- Hollow sliding rod: holds a suction cup below and leads its vacuum up into a fixed holder.
- Datum: top face of the cup's disc, rod fully down.
- Disc: G1/4 thread, 15 mm deep; an O-ring in a 16 mm seat at its top face.
- Lower guide: 13 mm bore from 28 to 35.5 mm.
- Upper guide: 10 mm bore from 71 to 96.4 mm, where the vacuum must be sealed.
- Travel: 20 mm upward, ended by the rod's lower part meeting the lower guide.
- Stop collar: M12 x 1, 5 mm high, resting on the lower guide at 35.5 mm.
- Spring above the collar, 11 mm inside.
- A grit screen, M7, 7 mm long, screws in from below.
- Pull: up to 1,000 N. Wet stone dust.
- 240 needed each year.

Starting from 19 mm hexagon bar gives the spanner faces without milling. The hexagon is left 8 mm high: it covers the 16 mm O-ring seat and meets the lower guide after exactly 20 mm. Stainless 303 resists the wet and machines freely.

Both guide diameters, 12.95 and 9.95 mm, are turned in one cut, so they are in line. The M12 thread lies between them, above a shoulder that sets the collar's height. The rod is 76 mm long above the disc, so its tail is 5 mm inside the upper bore when down and stops 0.4 mm short of its end when up.

A groove in the tail holds a 7.5 x 1.5 mm O-ring, squeezed 17%. The air bore is 4.5 mm there, which leaves 1.5 mm of wall under the groove; lower down it widens to 6 mm. At the relief above the G1/4 thread, 1,000 N / 70 mm2 = 14 MPa.

The part in CadQuery (millimetres):

```python
"""Stem."""

from math import cos, radians, tan
import cadquery as cq

G14 = 13.16
FINE_RELIEF = 1.4
FINE_RELIEF_W = 1.5
LEAD_IN = 0.5
DISC_TOP = 22
STEM_HEX, STEM_HEX_L, STROKE = 19, 8, 20
GUIDE_D, RUNNING_PLAY = 13, 0.05
STUD_L, STUD_RELIEF_D, STUD_RELIEF_W = 13, 11.2, 2.5
SCREEN_D = 7
SCREEN_DEPTH = 9
AIR_BORE, WIDE_BORE, WIDE_BORE_Z, STEM_MOUTH_EDGE = 4.5, 6, 30, 0.4
STEM_L, TAIL_D = 76, 10  # the tail is the upper guide
TAIL_SEAL_BORE, TAIL_GROOVE_W, TAIL_LAND = 7.5, 2, 1.4  # a greased O-ring, squeezed 17%
COLLAR_THREAD = 12
COLLAR_L = 5
GLAND_HEAD = 2
GLAND_L = 5.5
HOLDER_Z = DISC_TOP + STEM_HEX_L + STROKE + GLAND_HEAD
COLLAR_Z = HOLDER_Z + GLAND_L


def half_section(*loops):
    """A section to revolve about z, from (radius, z) points."""
    points = [point for loop in loops for point in loop]
    return cq.Workplane("XZ").polyline(points).close()


def hexagon(flats, start, end):
    return cq.Workplane("XY", origin=(0, 0, start)).polygon(6, flats / cos(radians(30))).extrude(end - start)


def wall(d, start, end, edge=LEAD_IN):
    """Points along an outside diameter, chamfered at both ends."""
    return [(d / 2 - edge, start), (d / 2, start + edge), (d / 2, end - edge), (d / 2 - edge, end)]


def bore(d, start, end, edge=LEAD_IN):
    """Points down a bore, chamfered at both ends."""
    return [(d / 2 + edge, end), (d / 2, end - edge), (d / 2, start + edge), (d / 2 + edge, start)]


def crown(flats, start, end):
    """Points round a hexagon, whose corners are chamfered at 30 degrees."""
    over = flats / 10
    return [(flats / 2, start), (flats / 2 + over, start + over * tan(radians(30))), (flats / 2 + over, end - over * tan(radians(30))), (flats / 2, end)]


def relief(d, start, under=FINE_RELIEF, width=FINE_RELIEF_W):
    """Points through the relief at the root of a thread."""
    return [((d - under) / 2, start), ((d - under) / 2, start + width), (d / 2, start + width)]


GUIDE_R, TAIL_R, GUIDE_END = (GUIDE_D - RUNNING_PLAY) / 2, (TAIL_D - RUNNING_PLAY) / 2, COLLAR_Z - DISC_TOP
TAIL_GROOVE_Z = STEM_L - TAIL_LAND - TAIL_GROOVE_W
STEM_STUD = [(G14 / 2 - 1, -STUD_L), (G14 / 2, 1 - STUD_L)]
STEM_RELIEF = [(G14 / 2, -STUD_RELIEF_W), (STUD_RELIEF_D / 2, -STUD_RELIEF_W), (STUD_RELIEF_D / 2, 0)]
STEM_CROWN = crown(STEM_HEX, 0, STEM_HEX_L)
STEM_ROD = [(GUIDE_R, STEM_HEX_L), *wall(2 * GUIDE_R, 0, GUIDE_END, 0.2)[2:]]
STEM_THREAD = [*wall(COLLAR_THREAD, 0, GUIDE_END + COLLAR_L)[2:], (TAIL_R, GUIDE_END + COLLAR_L)]
STEM_GROOVE = [(TAIL_R, TAIL_GROOVE_Z), *relief(2 * TAIL_R, TAIL_GROOVE_Z, 2 * TAIL_R - TAIL_SEAL_BORE, TAIL_GROOVE_W)]
STEM_END = wall(2 * TAIL_R, 0, STEM_L, 0.4)[2:]
STEM_BORE = [*bore(AIR_BORE, 0, STEM_L, STEM_MOUTH_EDGE)[:2], (AIR_BORE / 2, WIDE_BORE_Z + 0.3), (WIDE_BORE / 2, WIDE_BORE_Z)]
STEM_MOUTH = [(WIDE_BORE / 2, SCREEN_DEPTH - STUD_L), (SCREEN_D / 2, SCREEN_DEPTH - STUD_L), *bore(SCREEN_D, -STUD_L, 0, STEM_MOUTH_EDGE)[2:]]

stem = (
    half_section(STEM_STUD, STEM_RELIEF, STEM_CROWN, STEM_ROD, relief(COLLAR_THREAD, GUIDE_END), STEM_THREAD, STEM_GROOVE, STEM_END, STEM_BORE, STEM_MOUTH)
    .revolve(360, (0, 0, 0), (0, 1, 0))
    .intersect(hexagon(STEM_HEX, -STUD_L, STEM_L))
)

result = stem
```
